Two of these run the length of a 5 t transfer cart, one on each side of its centre line, and carry the deck between the drive axle and a pivot 2,500 mm behind it. Each takes half of a 73.6 kN set-down shock at mid-span, and twist from members that butt on both its sides. It ends against bands whose inner faces are 3,470 mm apart, lies against the deck's underside, and must finish level with cross members 100 mm deep; its inner face lies 150 mm from the centre line, and the feet welded under it reach out to 360 mm. We need 200 a year.

The depth is given, so strength has to come from width and wall. I take a hollow section 250 x 100 x 12 in S355. From the inner face at 150 mm it reaches to 400, which leaves 40 mm outside the outermost foot for its weld and the 18 mm corner radius.

The shock gives 36.8 kN x 2.5 m / 4 = 23 kNm. With a section modulus of about 240 cm³ that is 96 MPa, before any help from the deck. An open channel would twist under the members on its sides; the closed section does not, and its upright walls let them butt with plain square cuts. Those walls are flat for only 64 mm of the 100, though: at the underside a cross member's 10 mm wall stands off the rounded corner, by 2 mm at its inner face and 18 mm at its outer, and the weld has to fill that flare.

The beam is sawn square to 3,470 mm and has no holes or other machining, so two saw cuts make it.

The part in CadQuery (millimetres):

```python
"""Long beam, along x. Its origin is its own middle, 275 mm from the cart's centre line and 50 mm under the deck's underside."""

import cadquery as cq

LENGTH = 3500
BAND_T = 15
INNER_X = LENGTH / 2 - BAND_T
BEAM_H = 100
LONG_W = 250
LONG_WALL = 12
LONG_R = 18


def hollow_section(width, height, wall, radius):
    """A rectangular hollow section, EN 10210."""
    return (
        cq.Sketch()
        .rect(width, height)
        .vertices()
        .fillet(radius)
        .reset()
        .face(
            cq.Sketch()
            .rect(width - 2 * wall, height - 2 * wall)
            .vertices()
            .fillet(radius - wall)
            .reset(),
            mode="s",
        )
    )


beam = (
    cq.Workplane("YZ")
    .placeSketch(hollow_section(LONG_W, BEAM_H, LONG_WALL, LONG_R))
    .extrude(INNER_X, both=True)
)

result = beam
```
